Wanted: the housing that closes a diode over its chip and holds the insulated terminal. Datum is the underside of its foot.

The foot lands on a steel ring projection, 10.1 mm in mean diameter and 0.2 high, and is resistance-welded to it. Inside the ring a lip, 7.8 mm across, rises to 0.4 mm and should centre you within 0.1 mm. An 11 mm spanner must pass over the foot.

At the top, a glass ring (9.2 ppm/K) is fused into you at 1000 °C, from 4.4 to 7.4 mm up. It surrounds a 3.0 mm tube and needs at least 2.0 mm of surface between tube and metal. Glass must never be in tension from cooling.

The terminal brings 45 N of pull, and 22 N sideways at 15.4 mm. Gas-tight, -40 to 150 °C, 300,000 a year.

Steel grows about 12 ppm/K, more than the glass, so it shrinks onto the ring as it cools and keeps it in compression. DC01 sheet draws and welds well.

The part is a flanged cup, deep-drawn in stages from 0.4 mm sheet, with its bottom cut out to take the glass. The bore is 7.6 mm, which leaves 2.3 mm of glass round the tube. The flange is 10.8 mm across, inside the spanner's 11, and flat from 9.6 mm outwards, where the projection lands.

The foot radius is 0.6 mm outside and 1.0 inside, so the wall stays even through the bend. The lip fits into that inner radius with 0.1 mm a side, so the cap centres without a separate step.

Sideways load lifts the foot with 22 × 15.4 / (π × 4²) = 6.7 N/mm, 1 mm inside the weld. The flange may see 6 × 6.7 / 0.4² = 250 MPa, to be tested.

The part in FreeCAD (millimetres):

```python
"""Cap. Heights count from the seating face of the diode's base, 5.3 below the underside of the cap's foot."""

import math

import FreeCAD as App
import Part
from FreeCAD import Vector

BASE_H = 5.1
RIB_H = 0.2
CAP_D, CAP_TOP, CAP_T, FLANGE_D = 8.4, 12.7, 0.4, 10.8
FOOT_R, RIM_R, FLANGE_R = 0.6, 0.3, 0.1
CAP_BORE = CAP_D - 2 * CAP_T
CAP_AT = BASE_H + RIB_H  # on the projection's crest; it sinks 0.1 in the weld


def arc(r, z, radius, start, end):
    """Arc in the XZ plane about (r, z), from start to end in degrees."""
    points = []
    for angle in (start, (start + end) / 2, end):
        a = math.radians(angle)
        points.append(Vector(r + radius * math.cos(a), 0, z + radius * math.sin(a)))
    return Part.Arc(*points).toShape()


foot_r = CAP_D / 2 + FOOT_R
foot_z = CAP_AT + CAP_T + FOOT_R
flange_r = FLANGE_D / 2 - FLANGE_R
flange_z = CAP_AT + CAP_T - FLANGE_R
rim_r = CAP_D / 2 - RIM_R
rim_z = CAP_TOP - RIM_R

half = Part.Wire([
    arc(foot_r, foot_z, FOOT_R + CAP_T, 180, 270),
    Part.makeLine(Vector(foot_r, 0, CAP_AT), Vector(FLANGE_D / 2, 0, CAP_AT)),
    Part.makeLine(Vector(FLANGE_D / 2, 0, CAP_AT), Vector(FLANGE_D / 2, 0, flange_z)),
    arc(flange_r, flange_z, FLANGE_R, 0, 90),
    Part.makeLine(Vector(flange_r, 0, CAP_AT + CAP_T), Vector(foot_r, 0, CAP_AT + CAP_T)),
    arc(foot_r, foot_z, FOOT_R, 270, 180),
    Part.makeLine(Vector(CAP_D / 2, 0, foot_z), Vector(CAP_D / 2, 0, rim_z)),
    arc(rim_r, rim_z, RIM_R, 0, 90),
    Part.makeLine(Vector(rim_r, 0, CAP_TOP), Vector(CAP_BORE / 2, 0, CAP_TOP)),
    Part.makeLine(Vector(CAP_BORE / 2, 0, CAP_TOP), Vector(CAP_BORE / 2, 0, foot_z)),
])
cap = Part.Face(half).revolve(Vector(0, 0, 0), Vector(0, 0, 1), 360)

result = cap
Part.show(result)
```
